- Role: holds up the outer end of a long motor housing, which lies across a seabed vehicle.
- It carries the housing by its end dome, a titanium cylinder of 76. Datum: the dome's axis.
- At depth the frame closes 3.5 mm more than the housing shortens, so the dome must slide through.
- The dome's flange is 104 across. Screw heads on it stand 5 proud, on a 45 mm radius. The cylinder ends 20 beyond the flange.
- Support: the upright face of a plastic block, 220 long, its top 83 below the axis. It has two M12 threads, 105 below the axis and 45 either side. This face lies 18 from the flange.
- Load: about 260 N across the axis.
- Sea water for months. Two a year.

The room along the axis asks for a flat plate. Of the 18 mm between flange and block it takes 8 and the screw heads take 5, which leaves 5. The frame uses up 3.5 of that, so 1.5 remains.

Laser-cut from grade 2 titanium, the plate wouldn't rust and wouldn't corrode the titanium dome. But titanium galls on titanium: sliding under 260 N the two can tear and seize, and the closing frame then pushes on the housing. So the plate is acetal, 8 thick. The flat outline with its three holes is milled from sheet.

The ring has a bore of 77, a millimetre over the dome, so that it carries the housing but lets it slide. Half a millimetre would be too tight: at depth acetal shrinks by 0.55%, which takes 0.42 of the play. The bore of 77 keeps almost 0.6 there. The ring is 112 across, which leaves 17.5 mm round that bore. From there the plate runs down at full width into a foot as long as the block, 220. The 260 N stresses it very little, even in acetal: 105 above the screws it bends a section of 8 x 112 with 260 x 105 / (8 x 112² / 6) = 1.6 MPa, and acetal yields at about 60.

Holes of 13.5 take the M12 screws, 22 above the foot's lower edge. Each head sits on a washer, so that it doesn't sink into the acetal.

The part in CadQuery (millimetres):

```python
"""Ring bracket. Carries the drive's outer end by its dome, which slides in it: at depth the tubes close 3.5 more than the housing shortens."""

import cadquery as cq

MOTOR_Z = 513
BRACKET_T = 8
MOUNT_L = 220
MOUNT_TOP = 430
MOUNT_SCREW = 45
MOUNT_SCREW_Z = 408
MOUNT_SCREW_D = 12
DOME_D = 76
DOME_FLANGE = 104
CLEAR = {3: 3.4, 4: 4.5, 5: 5.5, 6: 6.6, 8: 9, 10: 11, 12: 13.5}


def bracket_outline(radius):
    """A ring on a foot, drawn about the motor's axis."""
    low, high = MOUNT_SCREW_Z - 22 - MOTOR_Z, MOUNT_TOP + 12 - MOTOR_Z
    return (
        cq.Workplane("XY")
        .moveTo(-radius, 0)
        .lineTo(-radius - 4, high)
        .lineTo(-MOUNT_L / 2, high - 10)
        .lineTo(-MOUNT_L / 2, low)
        .lineTo(MOUNT_L / 2, low)
        .lineTo(MOUNT_L / 2, high - 10)
        .lineTo(radius + 4, high)
        .lineTo(radius, 0)
        .threePointArc((0, radius), (-radius, 0))
        .close()
        .extrude(BRACKET_T)
        .faces(">Z")
        .workplane(origin=(0, 0, BRACKET_T))
        .pushPoints([(k * MOUNT_SCREW, MOUNT_SCREW_Z - MOTOR_Z) for k in (-1, 1)])
        .hole(CLEAR[MOUNT_SCREW_D])
    )


bracket = (
    bracket_outline(DOME_FLANGE / 2 + 4)
    .faces(">Z")
    .workplane(origin=(0, 0, BRACKET_T))
    .hole(DOME_D + 1)  # in acetal, which doesn't gall on the dome but shrinks by 0.42 here at depth
)

result = bracket
```
